A variable capacitor in an antenna tuner has its fixed plates at up to 1.8 kV peak and its shaft at up to 0.7 kV. This part holds it off an earthed steel angle. Datum: the shaft's axis, and the part's rear face.

- Capacitor: two M3 studs, 14 mm either side of the axis at its height, with 3 mm spacers behind.
- A live bushing, 9.5 mm in diameter, passes forward along the axis; keep 4 mm of air round it.
- Angle: 37 mm wide, against the rear face, its top 13.6 mm below the axis; two 3 mm rivets 13 mm either side, 19.5 mm below the axis.
- The case floor lies 34.6 mm below the axis.
- Load: 0.14 kg centred 41 mm behind, plus 10 N upward on a knob 35 mm ahead.
- The capacitor is put in after this part is riveted: down from above, 16 mm behind its place, then forward. Its shaft is already in it and ends 38 mm ahead of the rear face.
- Indoors; 6,000 a year.

The part is an insulator in bending, flat and simple, so I mill it from 1.5 mm phenolic laminate. It is 37 mm wide like the angle and reaches from 4.5 mm above the axis to 31.5 mm below, clear of the floor.

The shaft already reaches across the board's plane when the capacitor comes down, so it and the bushing get an open notch and not a hole. The notch is 18 mm wide and goes 9.5 mm below the axis, which leaves 4.2 mm of air at the sides and 4.7 mm below. Its lower corners have a 2 mm radius, since the bending runs past them.

That leaves two ears, each 9.5 mm wide, with a 3.4 mm stud hole. The moment is 10 × 35 + 1.4 × 41 = about 407 N mm. Both ears together have 19 × 1.5²/6 = 7.1 mm³, so the stress is 57 MPa, roughly half what the laminate bears. It is flexible, though: the knob visibly gives under that load.

CAD program (FreeCAD, mm):

```python
"""Board."""

import FreeCAD as App
import Part
from FreeCAD import Vector

AXIS_Z = 41.5
RIVET_HOLE = 3.2
M3_HOLE = 3.4
ROD_AT = 14
BOARD_W, BOARD_T, BOARD_UP, BOARD_FOOT, GAP_W, GAP_DOWN = 37, 1.5, 4.5, 10, 18, 9.5
RIVET_Y = 13
RIVET_Z = 22

board_h = BOARD_UP + AXIS_Z - BOARD_FOOT
gap_h = BOARD_UP + GAP_DOWN

gap = Part.makeBox(GAP_W, gap_h, BOARD_T, Vector(-GAP_W / 2, -GAP_DOWN, 0))
gap_corners = [
    e
    for e in gap.Edges
    if e.BoundBox.ZLength > BOARD_T / 2 and e.CenterOfMass.y < -GAP_DOWN + 0.01
]
gap = gap.makeFillet(2, gap_corners)

board = Part.makeBox(
    BOARD_W, board_h, BOARD_T, Vector(-BOARD_W / 2, BOARD_UP - board_h, 0)
)

holes = [
    Part.makeCylinder(M3_HOLE / 2, BOARD_T, Vector(x, 0, 0))
    for x in (-ROD_AT, ROD_AT)
]
holes += [
    Part.makeCylinder(RIVET_HOLE / 2, BOARD_T, Vector(x, RIVET_Z - AXIS_Z, 0))
    for x in (-RIVET_Y, RIVET_Y)
]

result = board.cut([gap] + holes).removeSplitter()
Part.show(result)
```
